- Crosses a submersible's frame aft of amidships and passes the load of the two aft skid legs into the frame.
- Datum: the boat's centreline, and the underside of the frame.
- Above it: two frame members 100 mm wide, centred 858 mm each side and running 20° off fore-and-aft, undersides at 0.
- Below it: two solid legs, 60 mm fore-and-aft by 90 mm athwart, centred 943 mm each side, tops at 100 mm down.
- Each leg brings 40 kN upward and 7 kN sideways, both acting at the deck 1330 mm below datum, under a skid centred 955 mm each side.
- The fairing allows 1150 mm each side.
- Works in seawater to 6000 m; any sealed void would be crushed.
- Two a year.

The 100 mm between frame and legs fixes the depth, so I choose a 100 × 100 × 12.5 hollow section in 316, which can be welded to the frame and stands seawater.

The worst section for the beam as a whole is at the outer face of the frame member, 44 mm inboard of the skid's centre. The moment there is 40 × 0.044 + 7 × 1.28 = 10.7 kN m. On a section modulus of about 102,000 mm³ that is 105 MPa, under the 205 MPa or so at which 316 yields.

The legs set the wall. Each leg's top brings 40 × 0.012 + 7 × 1.23 = 9.1 kN m into the underside, between the side walls, and a 6 mm face yields there at about 4.0 kN m at best, by the usual yield-line formula for hollow sections. The limit grows with the square of the wall, so 12.5 mm raises it to about 17 kN m, and the side walls come within 8 mm of the leg.

The legs also set the length. The formula needs the tube to run on 100 × √(1 − 60/100) = 63 mm past the leg; an open end 17 mm away, as on a 2010 mm beam, can halve the limit, to about 8.6 kN m, which is too little. At 2110 mm it runs on 67 mm and ends 1055 mm from the centreline, inside the fairing's 1150 mm. The beam weighs about 69 kg, some 34 kg more than one of 2010 mm with a 6 mm wall.

The 67 mm past each leg's outer face also leaves a ledge for the weld. Both ends are square and open, so the sea floods it and no drain holes are needed. Two saw cuts make the piece.

CAD program (CadQuery, mm):

```python
"""Strut beam. It runs to starboard along x, with z up; the origin is the middle of its port end, 1055 mm from the centreline and 50 mm below the frame's underside."""

import cadquery as cq

BOX, HEAVY_BOX = (100, 100, 6), (100, 100, 12.5)
SKID_Y = 955
TUBES = {  # width, height, wall, length
    "Strut beam": (*HEAVY_BOX, 2 * (SKID_Y + BOX[0])),  # the legs would bend a thinner underside, or one that ends close to them
}


def box_tube(name):
    """Hollow section along x."""
    w, h, wall, length = TUBES[name]
    inside = (
        cq.Workplane("YZ")
        .rect(w - 2 * wall, h - 2 * wall)
        .extrude(length)
        .edges("|X")
        .fillet(wall / 2)
    )
    return (
        cq.Workplane("YZ")
        .rect(w, h)
        .extrude(length)
        .edges("|X")
        .fillet(1.5 * wall)
        .cut(inside)
    )


def make_strut_beam():
    return box_tube("Strut beam")


result = make_strut_beam()
```
